The main turning joint of a robot arm ends on a mechanical stop. This piece stands on one link, and a cast lug on the other link runs against it. The datum is the face of the boss that holds it.

- The boss is cast aluminium, 76 mm across and 68 mm deep. Pressure in the seat must stay under 150 MPa.
- The lug begins 56 mm above the datum. A bought buffer sleeve, 23.2 mm bore, 32 mm outside and 16 mm long, has to sit at that height.
- A washer that reaches in to 18.5 mm from the piece's axis, lying on the datum face, keeps it from coming out.
- It must hold 13 kN at the buffer again and again.
- In an overrun it must absorb about 750 J without breaking, at no more than 35 kN. It may then be replaced.
- 150 a year.

Two loads pull in opposite directions: 13 kN must leave the pin straight, yet 750 J must bend it before the casting suffers. Soft S355 of capped strength can do both, so the pin is turned from bar and not hardened.

The shank is 28 mm in diameter. The buffer's middle is 64 mm up and a cone fills the lowest 10 mm, so the lever is 54 mm and the stress 13,000 × 54 / 2,155 = 326 MPa, just under the 335 MPa at which bar of this size yields. At 32 to 34 kN on the buffer's middle, 750 J takes about 24° of bend; a crash test has to confirm it.

A 30 mm shank would miss the 35 kN limit. So far bent, the steel hardens to its tensile strength, 470 to 630 MPa, and such a pin pushes back with 4,500 × 470 / 54 = 39 kN at least and 52 kN at most, which puts about 155 to 205 MPa on the seat. At 28 mm the strongest bar would still give 43 kN, so the bar's certificate must show no more than 500 MPa: that gives 3,659 × 500 / 54 = 34 kN. But the lug bears lower on the pin as it leans, near the buffer's lower end, which shortens the lever to about 48 mm and raises the force to 3,659 × 500 / 48 = 38 kN. Even the softest bar, of 470 MPa, gives 36 kN, so the 35 kN limit is still missed, by up to 3 kN. A thinner shank is no way out: at 27 mm, 13 kN would stress it to 363 MPa and bend it. Before the pin is made, the arm's designer must check what 38 kN does to the lug and the rest of both links. The crash test must measure the force as well as the bend.

The foot is 44 mm across and 60 mm deep. At 35 kN on the buffer's middle, or 38 kN at its lower end, the highest pressure on its seat is about 140 MPa, where a 30 mm foot would reach 200. Its shoulder lies flush with the boss, under the washer. The cone, 36 mm at its base, just clears that washer. A 24 mm head, 16 mm long, stretches the buffer sleeve and holds it.

The part in CadQuery (millimetres):

```python
"""Stop pin."""

import cadquery as cq

CAP_HEAD = {3: (5.5, 2.5), 4: (7, 3), 5: (8.5, 4), 6: (10, 5), 8: (13, 6), 10: (16, 8), 12: (18, 10), 16: (24, 14), 20: (30, 17)}  # ISO 4762: head, key

BUFFER, BUFFER_SCREW = (23.2, 32, 16), (16, 20)  # a sleeve (bore, outside, length) stretched over a stop pin or the head of a cap screw
SLIP = 0.04  # off a spigot
STOP_SEAT_D, STOP_SEAT_L, STOP_PIN_D, STOP_PIN_L = 44, 60, 28, 56  # the shank bends in an overrun: S355 bar of no more than 500 MPa tensile strength

edge = 0.5  # chamfer of the outer edges
across, along = 4, 10  # bevel at the root of the shank

seat_r = (STOP_SEAT_D - SLIP) / 2
pin_r = STOP_PIN_D / 2
nose_r = CAP_HEAD[BUFFER_SCREW[0]][0] / 2
end = STOP_PIN_L + BUFFER[2]

# The corners (radius, z) of the turned piece, revolved about z
result = (
    cq.Workplane("XZ")
    .polyline([
        (0, -STOP_SEAT_L),
        (seat_r - edge, -STOP_SEAT_L),
        (seat_r, -STOP_SEAT_L + edge),
        (seat_r, -edge),
        (seat_r - edge, 0),
        (pin_r + across, 0),
        (pin_r, along),
        (pin_r, STOP_PIN_L - edge),
        (pin_r - edge, STOP_PIN_L),
        (nose_r, STOP_PIN_L),
        (nose_r, end - edge),
        (nose_r - edge, end),
        (0, end),
    ])
    .close()
    .revolve(360, (0, 0, 0), (0, 1, 0))
)
```
